A bought controller board stands on four spacers above the card floor of a tabletop game. This part carries the spacers and lies flat on the card, where tape along its edges holds it.

- The board measures 68.6 x 53.3 mm. Its mounting holes, from the corner between the socket end and the power header's edge (x along the board, y across), are at (14, 2.5), (66, 7.6), (66, 35.6) and (15.2, 50.8).
- Spacers: hexagonal, 4.5 mm across flats, M2 thread, 9 mm long.
- M2 x 6 screws with 90° heads of 4.48 mm enter from below. Nothing may stand out underneath.
- The free floor is 84.5 mm deep, along the board, and 108 mm wide.
- The board's plugs are pushed and pulled by hand.
- Indoor use, one piece.

Spacers screwed to bare card would work loose as plugs are pulled, so a stiff plate spreads the load. It is 2 mm ABS, with the outline milled and the holes drilled and countersunk. A laser would melt the edge, and ABS gives off hydrogen cyanide as it burns.

At 84 x 84 mm it fills the floor's free depth. It leaves a margin round the board on all sides, where tape can land without reaching the spacers. The corners have a 2 mm radius.

The four holes follow the board's uneven pattern. They are 2.4 mm, so M2 screws pass freely; the play to line up is in the board's own 3.2 mm holes. Countersinks of 4.6 mm at 90° on the underside take the 4.48 mm heads, so the plate lies flat on the card. With 2 mm of plate, a 6 mm screw still has 4 mm of thread in its spacer.

CAD program (CadQuery, mm):

```python
"""Controller plate. Lies underside up, as it is countersunk.

The origin is the plate's centre. The board's corner, from which its holes are measured, is at (-26.5, -31), with the board's x along +Y and its y along +X.
uno_corner, plate_x and plate_front are places on the game's floor: x from the middle of its width, y from the front of the game's wall.
"""

import cadquery as cq

uno_corner = (-42.5, 153)
uno_holes = [(14, 2.5), (66, 7.6), (66, 35.6), (15.2, 50.8)]
plate_x, plate_front, plate_thick = -16, 80, 2
plate_width, plate_depth = 84, 84
plate_corner, plate_hole, plate_countersink = 2, 2.4, 4.6
plate_y = plate_front + plate_depth / 2
post_places = [(uno_corner[0] + y, uno_corner[1] - x) for x, y in uno_holes]
plate_holes = [(x - plate_x, y - plate_y) for x, y in post_places]

plate = (
    cq.Workplane("XY")
    .box(plate_width, plate_depth, plate_thick, centered=(True, True, False))
    .edges("|Z")
    .fillet(plate_corner)
    .faces(">Z")
    .workplane(origin=(0, 0, plate_thick))
    .pushPoints([(x, -y) for x, y in plate_holes])  # Uno R3 hole pattern
    .cskHole(plate_hole, plate_countersink, 90)
)

result = plate
```
